Cement dust must not creep into a control box between its flat back plate and the flange of its cover. The cover is 540 × 252 mm inside, its flange is flat from 3 to 23 mm beyond that opening, standoffs 7.1 mm across sit on a line 17 mm beyond it, and they hold plate and flange 4 mm apart; the cover comes off now and then for service, and one seal a robot makes 20 a year.

The standoffs fix the gap at 4 mm, so the foam's free thickness decides the squeeze. At 6 mm it is pressed by a third, enough to follow a thin flange between its screws without bowing it.

The ring has to fit between the flange's bend, which ends 3 mm out, and the standoffs, whose inner edge is 13.4 mm out. I place it from 4 to 12 mm, so it is 8 mm wide, with about 1 mm free on each side. Its outside is then 564 × 276 mm.

It is cut from foam sheet as one closed frame with rounded corners. Strips would use less material, but each corner joint would be a path for dust. Glued to the back plate, it stays in place when the cover is taken off.

The part in CadQuery (millimetres):

```python
"""Lid gasket. X is the height above the floor, where the cover's opening runs from 456 to 708; Y runs across from the robot's middle; Z = 0 is the face of the back plate."""

import cadquery as cq

LID_Y = 270
LID_Z = (456, 708)
LID_GASKET_T = 6
LID_GASKET_W = 8
LID_GASKET_AT = 12


def window(u, v, thickness, radius=5):
    """A rounded rectangle between two limits each way."""
    return (
        cq.Workplane("XY", origin=((u[0] + u[1]) / 2, (v[0] + v[1]) / 2, 0))
        .rect(u[1] - u[0], v[1] - v[0])
        .extrude(thickness)
        .edges("|Z")
        .fillet(radius)
    )


u = (LID_Z[0] - LID_GASKET_AT, LID_Z[1] + LID_GASKET_AT)
v = (-LID_Y - LID_GASKET_AT, LID_Y + LID_GASKET_AT)
thickness = LID_GASKET_T
width = LID_GASKET_W

# Drawn at its free thickness, into what squeezes it
foam = window(u, v, thickness, 6).cut(
    window((u[0] + width, u[1] - width), (v[0] + width, v[1] - width), thickness, 5)
)

result = foam
```
